Lower front shell of a 29 g toy quadcopter; 200,000 a year. Datum: craft centre, z up from the ground, nose toward −y, mm.

- Canopy: meets it at z 18.6. Screws 1.2 × 5 enter upward at (±7.2, −25.9) and (±10.75, 10.35).
- Outside: keel z 6.8, nose y −28.1, sides x ±17.7; rotor clearance radius 16.85 about (±26.5, ±21.2).
- Closes the canopy's nose opening, x ±8.15 up to z 26.2, and holds a lamp window of 4.0 diameter at z 22.7.
- Cell 17 × 7, underside z 10.5, front y −18.9, slides in from the tail. Its 2 mm foam pad works at 1.4.
- Cell cover: side walls x 8.7 to 9.45, lower edge z 13, notched to z 14 at y −8.9.
- Tail door: begins at y 9.65 at the seam, leaning 3°; pin 1 × 10, knurled to 1.16 at one end, at y 8.8, z 6.45; knuckle 3 across, x ±2.8.
- Circuit board: underside z 24.8, edges x ±13; a 2 N button press bends it.
- Indoor falls from 1.5 m.

This shell locates the cell, its cover, the window and the door, so one PP injection moulding with 1 mm walls does it all. Slides form the window's hole and the two pin seats.

Four runners carry the cell at z 10.5. They ramp up at 30° from the tail, so the cell doesn't catch, and run on to brace the front wall at y −20.3. That wall leaves the foam its 1.4 mm.

Ribs outside the bay cradle the cover, and a step at y −8.9 fits its notch and fixes it lengthwise. Two taller props end 0.15 mm under the board. Between its screws, 32 mm apart, the 0.8 mm board bends by 0.1 mm at most under the 2 N press, so it doesn't reach the props then; they back it when the button is pressed harder.

The nose plate rises to z 26.1. Its 3.9 mm hole grips the 4.0 mm window. Each hinge lug has a 0.99 mm seat for the 1 mm pin and stands 0.15 mm from the knuckle. The front screws sit in deep wells; the rear ones hold 1.2 mm ears that the door hides.

The model, in build123d:

```python
"""Belly."""

from functools import cache
from math import cos, radians, sin, tan
from build123d import *

ROTOR_X, ROTOR_Y = 26.5, 21.2
TOP, SEAM, KEEL = 35, 18.6, 6.8
WALL = 1.0
DRAFT = 1
GAP = 0.1  # between mouldings
DECK_X, DECK_Y, KEEL_Y = 5.7, 21.5, 21.3
SIDE_X, SHOULDER_Z, BILGE_Z, SHOULDER_R = 17.7, 24.8, 17, 1.5
NOSE_X, NOSE_Y, BROW_Z, CHIN_Z = 8.25, 28.1, 26.2, 15.7
CHEEK_X, CHEEK_Y = 10.65, 25.6
SCALLOP_R = 16.85
SPLIT_Y, SPLIT_LEAN = 9.45, 3
VENT_W = 1.05
KEEL_VENTS = ((0, -20.2, -16.8), (0, -13.4, -6.2), (0, -2.8, 4.4), (3.5, -20.2, -11.1), (3.5, -7.5, 1.6))  # x, from y, to y
FLANK_VENTS, FLANK_VENT_L, FLANK_VENT_PITCH = ((6.9, -16), (9.1, -14.1)), 3.3, 8.8
HINGE_Y, HINGE_Z, HINGE_R, KNUCKLE_X, HINGE_PLAY, LUG_POCKET = 8.8, 6.45, 1.5, 2.8, 0.15, 1.2
PIN_SEAT_D = 0.99
KNURL_D = 1.16
LENS_D = 3.9
LENS_Z = 22.7
HEAD_D = 2.3
CLEAR_D = 1.45
SCREW_WELL_D = 2.6
SCREW_SEAT = 1.2
NOSE_SCREW = (7.2, -25.9)
EAR_SCREW = (10.75, 10.35)  # rear screws
RIB = 0.75
PROP_X, PROP_T, PROP_GAP = (11.7, 13.1), 0.9, 0.15  # props under the board
CELL_W, CELL_L, CELL_H, CELL_Y, CELL_Z, CELL_PLAY = 17, 35, 7, -1.4, 10.5, 0.2
PAD = (15, 4, 2)
PAD_SQUEEZE = 0.6
RUNNER_XS = (1.75, 5.2)
RUNNER_END = 6.8
RAMP = 30
CRADLE_YS = (-8.9, -0.2)
TRAY_LOW = 13
TRAY_NOTCH = 1
BOARD_Z = 24.8
BELLY_SCREWS = [(s * x, y) for x, y in (NOSE_SCREW, EAR_SCREW) for s in (1, -1)]
LEAN = tan(radians(DRAFT))
CELL_FRONT = CELL_Y - CELL_L / 2
BAY_X = CELL_W / 2 + CELL_PLAY
BAY_FRONT = CELL_FRONT - PAD[2] + PAD_SQUEEZE
CRADLE_X = BAY_X + RIB + GAP
RAMP_RISE = tan(radians(RAMP))


def block(x0, x1, y0, y1, z0, z1):
    with BuildPart() as p:
        with Locations((min(x0, x1), min(y0, y1), z0)):
            Box(abs(x1 - x0), abs(y1 - y0), z1 - z0, align=Align.MIN)
    return p.part


def prism(plane, outline, half):
    """An outline on a plane, drawn out to both sides."""
    with BuildPart() as p:
        with BuildSketch(plane):
            Polygon(*outline, align=None)
        extrude(amount=half, both=True)
    return p.part


def turned(outline, at=(0, 0)):
    """An outline of (radius, z), revolved about an upright axis."""
    with BuildPart() as p:
        with BuildSketch(Plane.XZ):
            Polygon(*outline, align=None)
        revolve(axis=Axis.Z)
    return p.part.moved(Location(at))


def post(at, d, z0, z1, draft=DRAFT / 2):
    """A round post or core pin that is d across at z0 and widens toward z1."""
    return turned([(0, z0), (d / 2, z0), (d / 2 + abs(z1 - z0) * tan(radians(draft)), z1), (0, z1)], at)


def rib(x0, x1, y0, y1, z0, z1, draft=DRAFT / 2):
    """A block that has its size at z0 and widens toward z1."""
    grow = 2 * abs(z1 - z0) * tan(radians(draft))
    with BuildPart() as p:
        for z, more in ((z0, 0), (z1, grow)):
            with BuildSketch(Plane.XY.offset(z)):
                with Locations(((x0 + x1) / 2, (y0 + y1) / 2)):
                    Rectangle(abs(x1 - x0) + more, abs(y1 - y0) + more)
        loft(ruled=True)
    return p.part


def both_sides(shape):
    return [shape, shape.mirror(Plane.YZ)]


def all_corners(shape):
    return [*both_sides(shape), *both_sides(shape.mirror(Plane.XZ))]


def faceted(facets, inside, inset):
    """The solid bounded by one quadrant's facets (three corners each) and their mirror images."""
    with BuildPart() as p:
        Box(SIDE_X + 5, NOSE_Y + 5, TOP + 5, align=Align.MIN)
        for a, b, c in ([Vector(v) for v in facet] for facet in facets):
            normal = (b - a).cross(c - a).normalized()
            normal *= 1 if normal.dot(a - Vector(inside)) > 0 else -1
            split(bisect_by=Plane(a - normal * inset, z_dir=normal), keep=Keep.BOTTOM)
        mirror(about=Plane.XZ)
        mirror(about=Plane.YZ)
    return p.part


def scallops(radius, lean=LEAN):
    """The round cut-outs about the four rotors, drafted both ways from the seam."""
    outline = [(0, 0), (radius + lean * SEAM, 0), (radius, SEAM), (radius + lean * SEAM, 2 * SEAM), (0, 2 * SEAM)]
    return all_corners(turned(outline, (ROTOR_X, ROTOR_Y)))


@cache
def hull(inset=0):
    """The faceted body, or the same shape so far inside its skin."""
    facets = []
    for deck, deck_y, side, brow in ((TOP, DECK_Y, SHOULDER_Z, BROW_Z), (KEEL, KEEL_Y, BILGE_Z, CHIN_Z)):
        tip, lean = (DECK_X, deck_y, deck), LEAN * abs(brow - SEAM)
        nose, cheek = (NOSE_X - lean / 2, NOSE_Y - lean, brow), (CHEEK_X - lean / 2, CHEEK_Y - lean, brow)
        facets += [(tip, (0, deck_y, deck), (DECK_X, 0, deck)),  # deck or keel
                   (tip, (DECK_X, 0, deck), (SIDE_X, 0, side)),  # flank
                   (tip, (0, deck_y, deck), nose),  # brow or chin
                   (tip, nose, cheek),  # corner facet
                   ((0, NOSE_Y, SEAM), (NOSE_X, NOSE_Y, SEAM), nose),  # nose face
                   ((NOSE_X, NOSE_Y, SEAM), (CHEEK_X, CHEEK_Y, SEAM), nose),  # cheek
                   ((SIDE_X, 0, SEAM), (SIDE_X, DECK_Y, SEAM), (SIDE_X - lean, 0, brow))]  # side
    with BuildPart() as p:
        add(faceted(facets, (0, 0, SEAM), inset))
        if not inset:
            fillet([e for e in p.edges().filter_by(Axis.Y) if abs(e.center().Z - SHOULDER_Z) < 1], SHOULDER_R)
        add(scallops(SCALLOP_R + inset), mode=Mode.SUBTRACT)
    return p.part


def indoors(*features):
    """Ribs and bosses, trimmed to end inside the body's wall."""
    with BuildPart() as p:
        for feature in features:
            add(feature)
        add(hull(WALL / 2), mode=Mode.INTERSECT)
    return p.part


def split_plane(gap=0):
    """Where the belly ends and the door begins; it faces the tail."""
    return Plane((0, SPLIT_Y + gap, SEAM), z_dir=(0, cos(radians(SPLIT_LEAN)), -sin(radians(SPLIT_LEAN))))


@cache
def tub():
    """The body's shell below the seam."""
    with BuildPart() as p:
        add(hull())
        add(hull(WALL), mode=Mode.SUBTRACT)
        split(bisect_by=Plane.XY.offset(SEAM), keep=Keep.BOTTOM)
    return p.part


def vents(rows):
    """Slots of (x, from y, to y) on both sides, square to the mould's parting."""
    with BuildPart() as p:
        with BuildSketch(Plane.XY.offset(KEEL - 1)):
            for x, y0, y1 in rows:
                with Locations(*{(x, (y0 + y1) / 2), (-x, (y0 + y1) / 2)}):
                    RectangleRounded(VENT_W, y1 - y0, VENT_W / 3)
        extrude(amount=CELL_Z + 2 - KEEL)
    return p.part


def pin_seat(out=DECK_X + 1):
    """The hinge pin's hole in the +x lug, with its lead-in."""
    r, mouth = PIN_SEAT_D / 2, KNURL_D / 2 + GAP
    hole = turned([(0, KNUCKLE_X + HINGE_PLAY), (r, KNUCKLE_X + HINGE_PLAY), (r, DECK_X - 0.45), (mouth, DECK_X - 0.15), (mouth, out), (0, out)])
    return hole.moved(Location((0, HINGE_Y, HINGE_Z), (0, 90, 0)))


def lens_hole(y0, y1):
    with BuildPart() as p:
        with BuildSketch(Plane.XZ.offset(-y1)):
            with Locations((0, LENS_Z)):
                Circle(LENS_D / 2)
        extrude(amount=y1 - y0)
    return p.part


def runners(outline, xs):
    """Ribs under the battery, from their side outline."""
    ribs = []
    for x in xs:
        with BuildPart() as p:
            add(prism(Plane.YZ.offset(x), outline, RIB))
            add(rib(x - RIB / 2, x + RIB / 2, -NOSE_Y, NOSE_Y, CELL_Z + CELL_H, KEEL - 1), mode=Mode.INTERSECT)
        ribs += both_sides(p.part)
    return indoors(*ribs)


def end_wall(y0, y1, top):
    """A flat wall across the bay, on which one of the cell's foam pads bears."""
    return indoors(rib(-SIDE_X, SIDE_X, y0, y1, top, KEEL))


def screw_well(at):
    seat = SEAM - SCREW_SEAT
    return turned([(0, KEEL), (SCREW_WELL_D / 2 + LEAN * (seat - KEEL) / 2, KEEL), (SCREW_WELL_D / 2, seat), (CLEAR_D / 2 + 0.02, seat), (CLEAR_D / 2, SEAM), (0, SEAM)], at)


def head_reliefs():
    """Room in the rear bulkheads for the heads of the ear screws."""
    return both_sides(post(EAR_SCREW, HEAD_D + GAP, SEAM - SCREW_SEAT, KEEL))


BELLY_VENTS = (*KEEL_VENTS, *[(x, y + k * FLANK_VENT_PITCH, y + k * FLANK_VENT_PITCH + FLANK_VENT_L) for x, y in FLANK_VENTS for k in range(3)])
FRONT_WALL_TOP = CELL_Z + CELL_H - 1


@cache
def make_belly():
    """Front of the lower shell, with the nose plate, the battery's cradle and the hinge lugs."""
    ex, ey = EAR_SCREW
    lug_x, plate_x = KNUCKLE_X + HINGE_PLAY, NOSE_X - 1.5 * GAP
    with BuildPart() as plate:
        add(prism(Plane.YZ, [(-NOSE_Y - 1, SEAM), (WALL - NOSE_Y, SEAM), (WALL - NOSE_Y - 0.07, BROW_Z - GAP), (-NOSE_Y - 1, BROW_Z - GAP)], NOSE_X))
        add(prism(Plane.XZ, [(-plate_x, SEAM), (plate_x, SEAM), (plate_x - 0.1, BROW_Z), (0.1 - plate_x, BROW_Z)], NOSE_Y + 1), mode=Mode.INTERSECT)
        add(hull(), mode=Mode.INTERSECT)
    with BuildPart() as lug:
        with BuildSketch(Plane.YZ.offset(lug_x)):
            with Locations((HINGE_Y, HINGE_Z)):
                Circle(HINGE_R)
                Rectangle(HINGE_R, HINGE_R, align=(Align.MAX, Align.MIN))
        extrude(amount=DECK_X - lug_x)
    with BuildPart() as p:
        add(tub())
        add(plate.part)
        # Four runners that ramp up to the cell and brace its front wall, screw towers, cradles and steps for the cell's cover, props that back the board's edges under a hard press, and rear bulkheads
        floor, brace = KEEL + WALL, BAY_FRONT - RIB / 2
        add(runners([(-DECK_Y - 3, KEEL), (RUNNER_END, KEEL), (RUNNER_END, floor + 0.3), (RUNNER_END - (CELL_Z - floor - 0.3) / RAMP_RISE, CELL_Z),
                     (brace, CELL_Z), (brace, FRONT_WALL_TOP - 1), (-DECK_Y - 3, CELL_Z)], RUNNER_XS))
        add(indoors(*[post(at, SCREW_WELL_D + 2 * RIB, SEAM, KEEL) for at in BELLY_SCREWS[:2]],
                    *both_sides(rib(NOSE_SCREW[0], CHEEK_X, -NOSE_Y, NOSE_SCREW[1] + 1.6, SEAM, KEEL)),
                    *[r for y in CRADLE_YS for r in both_sides(rib(CRADLE_X, SIDE_X, y - RIB / 2, y + RIB / 2, SEAM, KEEL))],
                    *both_sides(rib(BAY_X + GAP, CRADLE_X + 1, CRADLE_YS[0] - RIB / 2, CRADLE_YS[0] + RIB / 2, TRAY_LOW + TRAY_NOTCH, KEEL)),
                    *both_sides(rib(BAY_X + GAP, CRADLE_X + 1, SPLIT_Y - 1.2, SPLIT_Y + 1, TRAY_LOW, KEEL)),
                    *both_sides(rib(*PROP_X, CRADLE_YS[-1] - PROP_T / 2, CRADLE_YS[-1] + PROP_T / 2, BOARD_Z - PROP_GAP, KEEL)),
                    *both_sides(rib(CRADLE_X, SIDE_X, SPLIT_Y - 1.2, SPLIT_Y + 1, SEAM, KEEL))))
        split(bisect_by=split_plane(), keep=Keep.BOTTOM)
        # Lugs that centre the belly in the canopy; ears for the rear screws
        inner, y = SIDE_X - WALL - GAP, CRADLE_YS[-1]
        add(both_sides(prism(Plane.XZ.offset(-y), [(inner - 1.6, SEAM), (inner, SEAM), (inner - 0.03, SEAM + 0.8), (inner - 0.5, SEAM + 1.4), (inner - 1.5, SEAM + 1.4)], RIB / 2)))
        add(head_reliefs(), mode=Mode.SUBTRACT)
        with BuildSketch(Plane.XY.offset(SEAM)):
            with Locations((ex, ey), (-ex, ey)):
                Circle(HEAD_D / 2 + 0.05)
                Rectangle(HEAD_D + GAP, ey - SPLIT_Y + 0.5, align=(Align.CENTER, Align.MAX))
        extrude(amount=-SCREW_SEAT)
        add(both_sides(block(CRADLE_X, ex, SPLIT_Y - 0.5, ey + HEAD_D / 2 + 0.05, SEAM - SCREW_SEAT, SEAM)))
        add(block(-lug_x, lug_x, HINGE_Y - HINGE_R - HINGE_PLAY, SPLIT_Y, KEEL - 1, KEEL + WALL + 1), mode=Mode.SUBTRACT)
        add(both_sides(lug.part))
        add([*both_sides(lug_pocket()), *both_sides(pin_window())], mode=Mode.SUBTRACT)
        add([*both_sides(pin_seat()), lens_hole(-NOSE_Y - 1, 1.5 * WALL - NOSE_Y), vents(BELLY_VENTS), *[screw_well(at) for at in BELLY_SCREWS[:2]]], mode=Mode.SUBTRACT)
        with Locations(*[(x, y, SEAM) for x, y in BELLY_SCREWS[2:]]):
            Hole(CLEAR_D / 2, SCREW_SEAT)
        add(end_wall(BAY_FRONT - RIB, BAY_FRONT, FRONT_WALL_TOP))
    return p.part


def lug_pocket():
    """The square window under each end of the hinge pin."""
    x, r = (KNUCKLE_X + HINGE_PLAY + DECK_X) / 2, LUG_POCKET / 2
    return block(x - r, x + r, HINGE_Y - r, HINGE_Y + r, HINGE_Z - HINGE_R - 1, HINGE_Z)


def pin_window():
    """The notch in the flank beside each end of the hinge."""
    x = DECK_X + 2 * HINGE_PLAY
    return block(x, x + VENT_W, HINGE_Y - VENT_W, SPLIT_Y, KEEL, CELL_Z)


result = make_belly()
```
